- In a hand-operated height gauge, a small pinion on the handwheel walks round this fixed gear for fine feed.
- Datum: the slider's flat back and the drive shaft's axis; distances run outward from the back.
- Slider: two M2.5 threaded holes, 10 mm either side of the axis.
- Shaft bearing: a 12.0 mm flange on the axis, 7 mm high.
- Pinion: 17 teeth, module 0.6, 20°, 2.5 mm wide, with its axis 29.7 mm from the shaft's. It parks at 0.6 to 3.1 mm, where it must pass freely all the way round. The user pulls it 3 mm outward into mesh, at any angle. Its outer face, which meets the gear first, has a 0.75 mm deep vee in each tooth gap, so that its teeth too end in ridges.
- Room: within 38 mm of the axis, the wheel's parts begin at 6.1 mm.
- Load: 5 N of fingers at 8 mm radius, on a pinion of 5.1 mm pitch radius: 5 x 8 / 5.1 = 7.8 N on the teeth.
- Workshop air, 10 to 30 °C, oil film and fine chips.
- 3,000 a year.

The pinion's axis sets the tooth count: 2 x 29.7 / 0.6 - 17 = 82. The wheel then turns once in 1 + 82/17 = 5.8 turns of the pinion.

The teeth stand 3.6 to 5.6 mm from the slider, 0.5 mm clear of the parked pinion. A drafted cup, 30 mm across at its foot, carries them. The parked pinion reaches in to 24 mm from the axis, so it passes round the cup. The screw heads sit inside the cup, below the gear's outer face.

Each tooth gap has a 0.75 mm deep vee on the face toward the pinion. The tooth ends become ridges, so the pinion slides in instead of landing on flat faces.

The 12.12 mm hole centres the gear on the bearing flange; the 2.8 mm screw holes leave it free to do so.

Injection moulding in PBT-GF30 forms teeth, vees and cup together. The material is stiff and withstands oil. Floor, cup wall and toothed ring are all about 2 mm thick, so they cool evenly.

The part in CadQuery (millimetres):

```python
"""Fixed gear."""

from math import acos, cos, degrees, pi, radians, sin, tan
import cadquery as cq

FLANGE_D = 12
FINE_M = 0.6
FIXED_TEETH = 82
POINTING = 0.9
FIXED_DISH, FIXED_Z, FIXED_T = 30, 3.6, 2
FIXED_SCREWS = [(0, -10), (0, 10)]


def polar(r, angle):
    return r * cos(radians(angle)), r * sin(radians(angle))


def teeth(module, count, backlash):
    """A 20 degree involute wheel, one tooth on +x."""
    pitch, pressure = module * count / 2, radians(20)
    base, root, tip = pitch * cos(pressure), pitch - 1.25 * module, pitch + module
    half = lambda r: degrees((pi * module / 2 - backlash) / (2 * pitch) + tan(pressure) - pressure - tan(acos(base / r)) + acos(base / r))
    out = tip + 0.1 * module
    wheel = cq.Workplane("XY").moveTo(*polar(root, -half(root)))
    for k in range(count):
        at = 360 * k / count
        if k:
            wheel = wheel.lineTo(*polar(root, at - half(root)))
        wheel = (
            wheel.threePointArc(polar(pitch, at - half(pitch)), polar(out, at - half(out)))
            .lineTo(*polar(out, at + half(out)))
            .threePointArc(polar(pitch, at + half(pitch)), polar(root, at + half(root)))
        )
    return wheel.close()


def post(d, top, foot, draft):
    """A drafted round post, d across at its free end."""
    return cq.Workplane("XY").workplane(offset=top).circle(d / 2).extrude(foot - top, taper=-draft)


def pointing(count):
    """A vee along each gap of a fine-feed gear's face: the pointed teeth find their mesh by themselves."""
    vee = (
        cq.Workplane("XY")
        .workplane(offset=FIXED_Z)
        .slot2D(4 * FINE_M + 2 * POINTING, 2 * POINTING)
        .extrude(POINTING - 0.15, taper=45)
        .val()
    )
    return (
        cq.Workplane("XY")
        .polarArray(FINE_M * (count + 2) / 2, 180 / count, 360, count)
        .eachpoint(lambda loc: vee.moved(loc), True)
    )


blank = cq.Workplane("XY").circle(FINE_M * (FIXED_TEETH + 2) / 2).extrude(FIXED_T)

result = (
    teeth(FINE_M, FIXED_TEETH, 0.1)
    .extrude(FIXED_T)
    .intersect(blank)
    .translate((0, 0, FIXED_Z))
    .cut(pointing(FIXED_TEETH))
    .union(post(FIXED_DISH, 0, FIXED_Z, 10))
    .cut(post(FIXED_DISH - 2 * FIXED_T, FIXED_T, FIXED_Z + FIXED_T, 10))
    .faces("<Z")
    .workplane(origin=(0, 0, 0))
    .hole(FLANGE_D + 0.12)
    .pushPoints(FIXED_SCREWS)
    .hole(2.8)
)
```
